- Holds a hobby servo upright in the spine of a small walking robot. The same part serves at the front and at the rear.
- Datum: the servo's output axis and the part's top face; x runs toward the servo's long end.
- Servo: case 40.4 x 20 mm, centred at x = 10.1. It hangs under the part by 2.5 mm ears with four holes on 49.5 x 10 mm, and its gear cap rises through the part.
- Side plates, 2 mm thick, lie against both flanks, 30 mm apart. M3 x 6 screws come from outside, 10 mm below the top, at x = -22, -2, 8, 18 and 38. No spanner reaches inside.
- Floor: 32 mm below the top.
- Loads: 0.9 N m of servo torque; 17 N with 2 N m when the robot is lifted by claw or tail.
- Indoors. 400 a year.

The servo needs a flat seat and the side plates need two parallel flanks, so this is a U of 2 mm 5052 aluminium, 70 mm long, 30 wide and 22 high, laser-cut and bent twice.

Inside, 26 mm between the flanges leaves 3 mm on each side of the servo. A clinched nut stands 1.5 mm proud and the screw's end 2 mm, so both clear the case. Five nut holes a side cover the front and the rear place with one part. The remaining holes, on a 10 mm pitch in two rows, are spare fixing points.

The 41 x 20.5 mm window gives the case about 0.3 mm all round. Its long edges lie only 0.75 mm from the bends, which would pull them out of line. So the laser cuts it small, and it is milled to size after bending. Two holes 53 mm apart screw the web flat on the fixture, and the flanges are never squeezed in a vise.

The part in FreeCAD (millimetres):

```python
"""Servo cradle, drawn upside down: its top face lies on z = 0, and z points down. The servo's output axis is at x = y = 0."""

import math

import FreeCAD as App
import Part
from FreeCAD import Vector

T = 2
BEND_R = 2
HOLE = 3.2  # clearance for M3
GRID = 10
EDGE = 5  # hole centre to plate edge
CORNER = 2
CLINCH_HOLE = 4.2
SERVO_MID = 10.1  # output axis to the middle of the case
EAR_PITCH = (49.5, 10)
WINDOW, WINDOW_R = (41, 20.5), 2  # for a standard 40 x 20 servo
NOTCH, NOTCH_R = (2, 5), 1.5  # for the lead of a servo put in through the window from above; this one hangs below and leaves it free
FIXTURE_PITCH = 53  # two holes by which a cradle's web is screwed flat while its window is milled
CRADLE_W, CRADLE_H = 30, 22
CRADLE_HOLES = [-22 + GRID * k for k in range(7)]  # along the flange, from the servo's axis
CRADLE_ROWS = (10, 18)  # under the top face
CRADLE_NUTS = [CRADLE_HOLES[k] for k in (0, 2, 3, 4, 6)]  # in the upper row


def rounded(corners):
    """A face with square corners through (x, y, radius), listed anticlockwise."""
    points = [Vector(x, y, 0) for x, y, _ in corners]
    bends = []
    for k, (_, _, radius) in enumerate(corners):
        p = points[k]
        u = (points[k - 1] - p).normalize()
        v = (points[(k + 1) % len(points)] - p).normalize()
        middle = p + (u + v) * (radius * (1 - math.sqrt(0.5)))
        bends.append((p + u * radius, middle, p + v * radius))
    edges = []
    for k, (a, middle, b) in enumerate(bends):
        edges.append(Part.LineSegment(bends[k - 1][2], a).toShape())
        if corners[k][2]:
            edges.append(Part.Arc(a, middle, b).toShape())
    return Part.Face(Part.Wire(edges))


def rounded_rectangle(x, y, length, width, radius):
    """A rounded rectangle centred on (x, y)."""
    return rounded([(x + i * length / 2, y + j * width / 2, radius) for i, j in ((-1, -1), (1, -1), (1, 1), (-1, 1))])


def section(width, height):
    """A bent section across X: its base on z = 0, with a flange rising on each side."""
    outer, half = BEND_R + T, width / 2
    right = [(half, 0, outer), (half, height, 0), (half - T, height, 0), (half - T, T, BEND_R)]
    left = [(-y, z, r) for y, z, r in reversed(right)]
    face = rounded(right + left)
    face.Placement = App.Placement(Vector(0, 0, 0), App.Rotation(Vector(1, 1, 1), 120))  # x, y to y, z
    return face


def flange_corners(part):
    return [e for e in part.Edges if abs(e.CenterOfMass.z - CRADLE_H) < 0.01 and abs(e.Length - T) < 0.01]


def servo_opening():
    """The window, lead notch, ear holes and fixture holes of a cradle, whose +x is the servo's long end."""
    window = rounded_rectangle(SERVO_MID, 0, *WINDOW, WINDOW_R).extrude(Vector(0, 0, T))
    holes = [(SERVO_MID + i * EAR_PITCH[0] / 2, j * EAR_PITCH[1] / 2) for i in (-1, 1) for j in (-1, 1)]
    holes += [(SERVO_MID + i * FIXTURE_PITCH / 2, 0) for i in (-1, 1)]
    drills = [Part.makeCylinder(HOLE / 2, T, Vector(x, y, 0)) for x, y in holes]
    notch = rounded_rectangle(SERVO_MID - WINDOW[0] / 2, 0, 2 * NOTCH[0], NOTCH[1], NOTCH_R).extrude(Vector(0, 0, T))
    return window.multiFuse([notch] + drills)


start, end = CRADLE_HOLES[0] - EDGE, CRADLE_HOLES[-1] + EDGE
cradle = section(CRADLE_W, CRADLE_H).extrude(Vector(end - start, 0, 0)).translated(Vector(start, 0, 0))
cradle = cradle.makeFillet(CORNER, flange_corners(cradle))
cradle = cradle.cut(servo_opening())
for x in CRADLE_HOLES:
    for z in CRADLE_ROWS:
        diameter = CLINCH_HOLE if z == CRADLE_ROWS[0] and x in CRADLE_NUTS else HOLE
        cradle = cradle.cut(Part.makeCylinder(diameter / 2, CRADLE_W, Vector(x, -CRADLE_W / 2, z), Vector(0, 1, 0)))

result = cradle.removeSplitter()
Part.show(result)
```
